Design the cylinder block of a robot tool changer, up to Ø82. Datum: lower face. All fours repeat every 90°.

- Cover below: Ø39.96 spigot, 2 high; four M3, radius 26, from -114°; through it, from the adapter beneath, a 4 mm dowel, radius 33.5, 90°.
- Piston: Ø39.9 head, Ø19.9 rod with O-ring 20 × 1.5; stops at height 21. Locked, its head covers 8.5 to 14.5.
- Ball cage at height 24: Ø30 recess, 4.2 deep; four M4, radius 23.5, from -69°.
- Mounting: four M5 × 30 from above, radius 33.5, from -69°, ending 11.5 below the datum.
- Pressed 4 mm pins, radius 31.5: -114°, -24°, 66°.
- M5 air fittings at ±45°.
- Piston switch on a 23.8 × 9.8 holder at -135°, height 11.5, floor at radius 34; one M1.6 screw holds both, 7 from the holder's middle toward -114° and 3.1 below it.
- Seat switch Ø4 × 15, upright, radius 33, 145°, top at 29.9.

Loads: 6 bar, 38 N m at the datum. Five a year.

Head and rod seals need two concentric bores, so Ø40 and Ø20 are turned in one chucking. The material is aluminium 6061-T6, tumbled and hard anodised, because the piston runs in it.

The block is Ø80 × 24. The Ø40 bore is 21 deep, and its 3 mm end wall carries a collar 4 mm high. The collar centres the cage and lengthens the rod's guide to 7 mm, which makes room for the O-ring groove.

Opening air enters straight through a Ø2.5 hole at height 17.5. The locking port, at height 11, would meet the locked piston's side. Its air goes down a Ø2 duct, drilled at 30° through the open end of the cylinder, and comes out under the piston.

The M5 heads are sunk 5.5 mm. The holder's pocket is 24 × 10. The seat switch enters from below, and a 6 mm slot lets its lead out.

The model, in CadQuery:

```python
"""Changer body."""

from math import cos, radians, sin, tan
import cadquery as cq

FIT = 0.04  # play of a pilot or a running fit, off the shaft
PIN_PRESS = 0.02
PITCH = {1.6: 0.35, 3: 0.5, 4: 0.7, 5: 0.8, 6: 1, 8: 1.25}  # metric coarse threads
TAP_DRILL = {1.6: 1.25, 3: 2.5, 4: 3.3, 5: 4.2, 6: 5, 8: 6.8}
CLEAR = {1.6: 1.8, 3: 3.4, 4: 4.5, 5: 5.5, 6: 6.6, 8: 9}
COUNTERBORE = {4: 7.5, 5: 9.5, 6: 11, 8: 14}
BREAK = 0.3  # chamfer on the mouths of holes that a hand meets
CHANGER_D = 80
BODY_H = 24
GUIDE_D, GUIDE_R, GUIDE_DEPTH = 4, 31.5, 8
GUIDE_ANGLE, CODING_ANGLE = -114, -24
BOLT_R, BOLT_ANGLE, BOLT_SINK = 33.5, GUIDE_ANGLE + 45, 5.5
PORT_D, PORT_TAP, PORT_SPOT, PORT_SINK = 2.5, 6, 10, 0.5
UNLOCK_ANGLE, UNLOCK_Z, LOCK_ANGLE, LOCK_Z = -45, 17.5, 45, 11  # the two air ports
SLANT_D, SLANT_Z, SLANT_SLOPE, SLANT_L = 2, 2.6, 30, 17  # from the lock port down under the piston
POCKET_ANGLE, POCKET_Z, POCKET_L, POCKET_W, POCKET_FLOOR = -135, 11.5, 24, 10, 34
SWITCH_L = 17
SWITCH_W = 3
SWITCH_DROP = 3.1
SWITCH_SCREW = 1.6
SWITCH_TAP = 4.5
SWITCH_END = (SWITCH_L - SWITCH_W) / 2
SENSOR_D = 4
SENSOR_R = 33
SENSOR_ANGLE = 145
SENSOR_SLOT_W = 6
SENSOR_SLOT_H = 15
SENSOR_SCREW_Z = 19.5
BORE_D = 40
BORE_H = 21
STEM_D = 20
COLLAR_D = 30
COLLAR_H = 4
ROD_GROOVE = (22.3, 23.5, 25.5)
CLOCK_D, CLOCK_ANGLE, CLOCK_DEPTH = 4, 90, 6  # dowel between body and adapter
COVER_SCREW_R = 26
COVER_TAP = 7
CAGE_SCREW_R = 23.5
CAGE_TAP = 9


def body_section():
    """Half section of the turned body, as points (radius, z)."""
    outer, collar = CHANGER_D / 2, (COLLAR_D - FIT) / 2
    bore, stem = BORE_D / 2, STEM_D / 2
    top = BODY_H + COLLAR_H
    groove_d, groove_z1, groove_z2 = ROD_GROOVE
    return [
        (outer - 0.3, 0),
        (outer, 0.3),
        (outer, BODY_H - 0.5),
        (outer - 0.5, BODY_H),
        (collar, BODY_H),
        (collar, top - 0.5),
        (collar - 0.5, top),
        (stem + 0.3, top),
        (stem, top - 0.3),
        (stem, groove_z2),
        (groove_d / 2, groove_z2),
        (groove_d / 2, groove_z1),
        (stem, groove_z1),
        (stem, BORE_H + 0.5),
        (stem + 0.5, BORE_H),
        (bore, BORE_H),
        (bore, 0.8),
        (bore + 0.8, 0),
    ]


def polar(r, angle):
    return r * cos(radians(angle)), r * sin(radians(angle))


def circle_of(r, start=0, count=4):
    return [polar(r, start + k * 360 / count) for k in range(count)]


def on_top(points, z):
    return [cq.Location((x, y, z)) for x, y in points]


def from_below(points, z):
    return [cq.Location((x, y, z), (180, 0, 0)) for x, y in points]


def radial(r, angle, z):
    """A plane on a round face: its z points outward and its x along the rim."""
    return cq.Plane(
        origin=(*polar(r, angle), z),
        xDir=(*polar(1, angle + 90), 0),
        normal=(*polar(1, angle), 0),
    )


def hole(places, *steps, point=False, edge=0):
    """Cutters for a hole of one or more steps (diameter, depth), widest first."""
    points = [(0, 0)]
    if edge:
        points.append((steps[0][0] / 2 + edge, 0))
    z = -edge
    for d, depth in steps:
        points += [(d / 2, z), (d / 2, -depth)]
        z = -depth
    points.append((0, z - d / 2 / tan(radians(70)) if point else z))
    cutter = cq.Workplane("XZ").polyline(points).close().revolve(360, (0, 0), (0, 1)).val()
    return cq.Workplane("XY").newObject([cutter.moved(place) for place in places])


def drilled_depth(size, depth):
    return depth + 3 * PITCH[size]


def pilot_drill(d):
    return round(d - 0.2, 1)


def tapped_hole(places, size, depth):
    return hole(places, (size, depth), (TAP_DRILL[size], drilled_depth(size, depth)), point=True)


def dowel_hole(places, d, depth):
    return hole(places, (d, depth), (pilot_drill(d), depth + 1), point=True)


def screw_hole(places, size, sink, through, broken=False):
    return hole(places, (COUNTERBORE[size], sink), (CLEAR[size], through), edge=BREAK if broken else 0)


body = cq.Workplane("XZ").polyline(body_section()).close().revolve(360, (0, 0), (0, 1))

bolts = on_top(circle_of(BOLT_R, BOLT_ANGLE), BODY_H)
guides = on_top([*circle_of(GUIDE_R, GUIDE_ANGLE, 2), polar(GUIDE_R, CODING_ANGLE)], BODY_H)
cage_screws = on_top(circle_of(CAGE_SCREW_R, BOLT_ANGLE), BODY_H)
cover_screws = from_below(circle_of(COVER_SCREW_R, GUIDE_ANGLE), 0)
clock = from_below([polar(BOLT_R, CLOCK_ANGLE)], 0)
body = (
    body.cut(screw_hole(bolts, 5, BOLT_SINK, BODY_H, broken=True))
    .cut(dowel_hole(guides, GUIDE_D - PIN_PRESS, GUIDE_DEPTH))
    .cut(tapped_hole(cage_screws, 4, CAGE_TAP))
    .cut(tapped_hole(cover_screws, 3, COVER_TAP))
    .cut(dowel_hole(clock, CLOCK_D + 0.05, CLOCK_DEPTH + 1))
)

# M5 air ports, spot-faced for the fittings' seals
unlock = cq.Location(radial(CHANGER_D / 2, UNLOCK_ANGLE, UNLOCK_Z))
lock = cq.Location(radial(CHANGER_D / 2, LOCK_ANGLE, LOCK_Z))
body = (
    body.cut(hole([unlock, lock], (PORT_SPOT, PORT_SINK)))
    .cut(tapped_hole([unlock, lock], 5, PORT_TAP))
    .cut(hole([unlock], (PORT_D, (CHANGER_D - BORE_D) / 2 + 1)))
)

# The lock air's duct is drilled at a slope through the cylinder's open end.
slant = cq.Plane(
    origin=(*polar(BORE_D / 2, LOCK_ANGLE), SLANT_Z),
    xDir=(*polar(1, LOCK_ANGLE + 90), 0),
    normal=(*polar(cos(radians(SLANT_SLOPE)), LOCK_ANGLE), sin(radians(SLANT_SLOPE))),
)
body = body.cut(cq.Workplane(slant).workplane(offset=-2).circle(SLANT_D / 2).extrude(SLANT_L))

# for the piston switch
pocket = radial(POCKET_FLOOR, POCKET_ANGLE, POCKET_Z)
switch_screw = cq.Location(pocket) * cq.Location((SWITCH_END, -SWITCH_DROP, 0))
body = body.cut(cq.Workplane(pocket).slot2D(POCKET_L, POCKET_W).extrude(10)).cut(
    tapped_hole([switch_screw], SWITCH_SCREW, SWITCH_TAP)
)

# the seat switch goes in from below, and its lead leaves by this slot
sensor_slot = (
    cq.Workplane("XY")
    .center(*polar(CHANGER_D / 2, SENSOR_ANGLE))
    .slot2D(CHANGER_D - 2 * SENSOR_R + SENSOR_SLOT_W, SENSOR_SLOT_W, SENSOR_ANGLE)
    .extrude(SENSOR_SLOT_H)
)
sensor = on_top([polar(SENSOR_R, SENSOR_ANGLE)], BODY_H)
sensor_screw = cq.Location(radial(CHANGER_D / 2, SENSOR_ANGLE, SENSOR_SCREW_Z))
body = (
    body.cut(sensor_slot)
    .cut(hole(sensor, (SENSOR_D + 0.1, BODY_H)))
    .cut(hole([sensor_screw], (3, CHANGER_D / 2 - SENSOR_R)))
)

result = body
```
